The left flank of a massage chair needs an outer panel that hides its steel frame and wiring and stands up to knees and vacuum cleaners. With x outward from the middle, y backward and z up from the floor (mm), it closes against an inner carrier whose outer face lies at x = 290, and at x = 356 behind the armrest, and it is held from inside by 4.2 mm tapping screws at (y,z,x) = (−470,240,361), (−330,540,375), (−100,660,382), (330,780,377), (360,535,365), (100,400,375) and (−150,232,366), where x is the carrier's seat. A 6 mm steel bracket for the arm console, leaning 17° and covered above by a padded arm fin, crosses the upper rim near y = −10, out to x = 381, nothing may stand beyond x = 450, and 2,000 are needed a year.

This is a shell of about 1.1 x 0.8 m, with seven blind screw points and no fastener showing. Injection-moulded ABS, painted, gives the bosses and the face in one shot; a formed sheet would need the bosses glued on.

The wall is 4 mm. A flat face of this size would drum, so creases run along it and bring it out to x = 414 in the middle. The edges have 1° of draft. If the corner where they meet the face were sharp, a knock from a vacuum cleaner could start a crack there, so it is rounded to 2 mm inside and 6 mm outside, which keeps the 4 mm wall round the bend. The creases are soft bends in one smooth face, since a sharp crease would break the corner's round where it runs out at the edge. The silver trim that is glued along the upper and rear edge would overhang this round, so its designer is asked to draw its outer edge in by 6 mm, and to curve its back to the soft face, which lies up to 7 mm from a sharply creased one.

Each boss is 8.4 mm across and ends at its given seat. Its 3.3 mm pilot hole runs on into the wall, to 2.8 mm from the outer face, which keeps the plastic under the boss thin and avoids a sink mark.

The rim stops 0.5 mm short of the carrier, so that the screw seats close first and the screws don't bend the edge. A notch with 1.5 mm of play beside the bracket lets it through the rim.

The part in CadQuery (millimetres):

```python
"""Left side panel, drawn in side view: the program's X is the chair's y, its Y is z, and its Z is x."""

import math
import cadquery as cq

WALL, BIG_WALL, DRAFT = 3, 4, 1
SHUT_OFF = 3  # the draft of an edge along which a mould's halves shut on each other
BOSS_D = 8.4
PILOT_D = 3.3
INSIDE_R = 0.5
OUTSIDE_R = 1.5


def oblong(u0, v0, u1, v1, r=0):
    return [(u0, v0, r), (u1, v0, r), (u1, v1, r), (u0, v1, r)]


LEAF = [(-582, 72, 60), (-572, 200, 900), (-455, 520, 900), (-365, 690, 260), (-216, 764, 60), (-45, 772, 40), (226, 847, 500), (440, 884, 85), (490, 740, 600),
        (527, 590, 300), (522, 492, 50), (275, 222, 1200), (60, 112, 1200), (-220, 36, 900)]
LEAF_ROOT, LEAF_SLOPE = (-573, 110), 34
LEAF_ROWS = [(-50, (-135, 322), (-75, 336), (5, 352), (45, 349), (95, 338)),
             (100, (-210, 329), (-147, 349), (-12, 379), (42, 377), (170, 346)),
             (240, (-280, 334), (-205, 358), (-28, 397), (68, 395), (252, 348)),
             (380, (-340, 337), (-245, 370), (-37, 407), (120, 405), (328, 349)),
             (520, (-378, 341), (-262, 378), (-39, 412), (205, 408), (378, 349)),
             (660, (-398, 345), (-268, 382), (-38, 414), (256, 406), (378, 349)),
             (800, (-400, 349), (-269, 384), (-37, 414), (228, 406), (350, 361)),
             (960, (-385, 353), (-264, 385), (-33, 412), (172, 405), (305, 366)),
             (1130, (-355, 357), (-244, 384), (-24, 406), (108, 402), (245, 369)),
             (1300, (-310, 358), (-215, 376), (-10, 392), (30, 391), (170, 368))]
CREASE_PULL, CREASE_LIFT = 3, 5  # how strongly a crease draws the smooth face toward it, and how far its pole stands above it to make up for the softening
CARRIER_X, RECESS_X = 286, 352  # inner faces of the carrier and of its arm recess
RECESS_DRAFT, RECESS_FLARE = SHUT_OFF, 1.2  # the recess's sides lean, and widen its mouth
PANEL_GAP = 0.5  # between the side panel's edge and the carrier: the screws' seats close first
ARM_RECESS = [(-220, 1150), (-220, 738, 20), (-300, 660, 40), (-305, 570, 30), (200, 625, 100), (330, 612, 100), (640, 470), (640, 1150)]
PANEL_SCREWS = [(-470, 240, 361), (-330, 540, 375), (-100, 660, 382), (330, 780, 377), (360, 535, 365), (100, 400, 375),
                (-150, 232, 366)]  # (y, z, x of the seat)
PILOT_FLOOR = 2.8  # the wall left over a pilot hole, so that the boss leaves no sink
ARM = cq.Location((0, -216, 762), (1, 0, 0), 17)  # top of the consoles: Y backward, Z up
ARM_BRACKETS = {"Front": (12, 261), "Rear": (205, 305)}  # they carry the console: (along it, from its top down to the foot)
BRACKET_THICK = 6
BRACKET_X = (357, 381)
SLOT_PLAY = 1.5


def outline(corners, z=0, inset=0):
    """The closed wire through rounded corners at height z, drawn in by inset. A radius that finds no room shrinks."""
    if sum(a[0] * b[1] - b[0] * a[1] for a, b in zip(corners, [*corners[1:], corners[0]])) < 0:
        corners = corners[::-1]
    count, points = len(corners), [cq.Vector(c[0], c[1], z) for c in corners]
    ways = [(points[(k + 1) % count] - points[k]).normalized() for k in range(count)]
    turns = [math.atan2(ways[k - 1].cross(ways[k]).z, ways[k - 1].dot(ways[k])) for k in range(count)]
    tans = [abs(math.tan(t / 2)) for t in turns]

    def fitted(places, radii):
        room = [0.97 * (places[(k + 1) % count] - places[k]).Length / max(radii[k] * tans[k] + radii[(k + 1) % count] * tans[(k + 1) % count], 1e-9)
                for k in range(count)]
        return [r * min(1, room[k - 1], room[k]) for k, r in enumerate(radii)]

    radii = fitted(points, [c[2] if len(c) > 2 else 0 for c in corners])
    points = [p + cq.Vector(0, 0, 1).cross(ways[k - 1] + ways[k]) * (inset / (1 + math.cos(turns[k]))) for k, p in enumerate(points)]
    radii = fitted(points, [r and max(r - math.copysign(1, t) * inset, r / 4) for r, t in zip(radii, turns)])
    ends = [(p - ways[k - 1] * (radii[k] * tans[k]), p + ways[k] * (radii[k] * tans[k])) for k, p in enumerate(points)]
    edges = []
    for k, (start, end) in enumerate(ends):
        if radii[k]:
            edges.append(cq.Edge.makeTangentArc(start, ways[k - 1], end))
        edges.append(cq.Edge.makeLine(end, ends[(k + 1) % count][0]))
    return cq.Wire.assembleEdges(edges)


def prism(corners, z0, z1, inset=0, draft=0):
    """An outline from z0 to z1, narrowing toward z1 by its draft."""
    narrowing = abs(z1 - z0) * math.tan(math.radians(draft))
    return cq.Solid.makeLoft([outline(corners, z0, inset), outline(corners, z1, inset + narrowing)], True)


def peg(at, d, z0, z1, draft=0):
    """A round of diameter d at z0 that narrows toward z1."""
    height = z1 - z0
    end_r = d / 2 - height * math.tan(math.radians(draft))
    return cq.Workplane(obj=cq.Solid.makeCone(d / 2, end_r, height, cq.Vector(*at, z0), cq.Vector(0, 0, 1)))


def leaf_crown(inset=0):
    """All that lies inboard of the side panel's creased face."""
    sections = []
    for along, *row in LEAF_ROWS:
        points = [cq.Vector(along, v, x - inset) for v, x in row]
        poles = [p + cq.Vector(0, 0, CREASE_LIFT) for p in points[1:-1] for _ in range(CREASE_PULL)]
        frame = [points[-1], cq.Vector(along, 460, 250 - inset), cq.Vector(along, -460, 250 - inset), points[0]]
        face = cq.Edge.makeBezier([points[0], *poles, points[-1]])
        sections.append(cq.Wire.assembleEdges([face, *(cq.Edge.makeLine(a, b) for a, b in zip(frame, frame[1:]))]))
    return cq.Solid.makeLoft(sections).moved(cq.Location((*LEAF_ROOT, 0), (0, 0, 1), LEAF_SLOPE))


def leaf(inset=0):
    """The panel as a solid, or a body that far inside it, with its corner rounded against knocks."""
    body = cq.Workplane(obj=leaf_crown(inset)).intersect(cq.Workplane(obj=prism(LEAF, 275 - inset, 425, inset, DRAFT)))
    crown = max(body.faces("%BSPLINE").vals(), key=lambda f: f.Area())
    return body.newObject(crown.Edges()).fillet(OUTSIDE_R * BIG_WALL - inset)


def inboard(depth=0):
    """All that lies inboard of the carrier's face, or of a face that much further out."""
    face, back = CARRIER_X + depth, RECESS_X + depth
    recess = prism(ARM_RECESS, CARRIER_X - 5, back, -depth - RECESS_FLARE, RECESS_DRAFT)
    body = (
        cq.Workplane("XY", origin=(-700, -50, 200))
        .box(1400, 1250, face - 200, centered=False)
        .union(cq.Workplane(obj=recess))
        .faces(">Z").edges().fillet(INSIDE_R * BIG_WALL + depth)
    )
    mouth = body.faces("|Z").filter(lambda f: len(f.innerWires()) > 0).val().innerWires()[0]
    return body.newObject(mouth.Edges()).fillet(OUTSIDE_R * BIG_WALL - depth)


def make_left_side_panel():
    panel = leaf().cut(leaf(BIG_WALL)).cut(inboard(BIG_WALL + PANEL_GAP))
    boss_crown = cq.Workplane(obj=leaf_crown(BIG_WALL / 3))
    pilot_crown = cq.Workplane(obj=leaf_crown(PILOT_FLOOR))
    for at in PANEL_SCREWS:
        panel = panel.union(peg(at[:2], BOSS_D, at[2], at[2] + 40, -0.5).intersect(boss_crown))
    for at in PANEL_SCREWS:
        panel = panel.cut(peg(at[:2], PILOT_D, at[2], at[2] + 40, 0.5).intersect(pilot_crown))
    return panel.cut(cq.Workplane(obj=bracket_notch()))


def on_arm(corners):
    """Places along the console, in side view."""
    return [(*(ARM * cq.Location((0, c[0], c[1]))).toTuple()[0][1:], *c[2:]) for c in corners]


def bracket_way(along, top, bottom):
    """The room round an arm bracket, in side view."""
    half = BRACKET_THICK / 2 + SLOT_PLAY
    return on_arm(oblong(along - half, bottom, along + half, top, 1))


def bracket_notch():
    """The rear bracket rises through the side panel's rim into the arm fin, which covers it."""
    return prism(bracket_way(ARM_BRACKETS["Rear"][0], -2 * WALL, -60), BRACKET_X[1] + SLOT_PLAY, RECESS_X, draft=-SHUT_OFF)


result = make_left_side_panel()
```
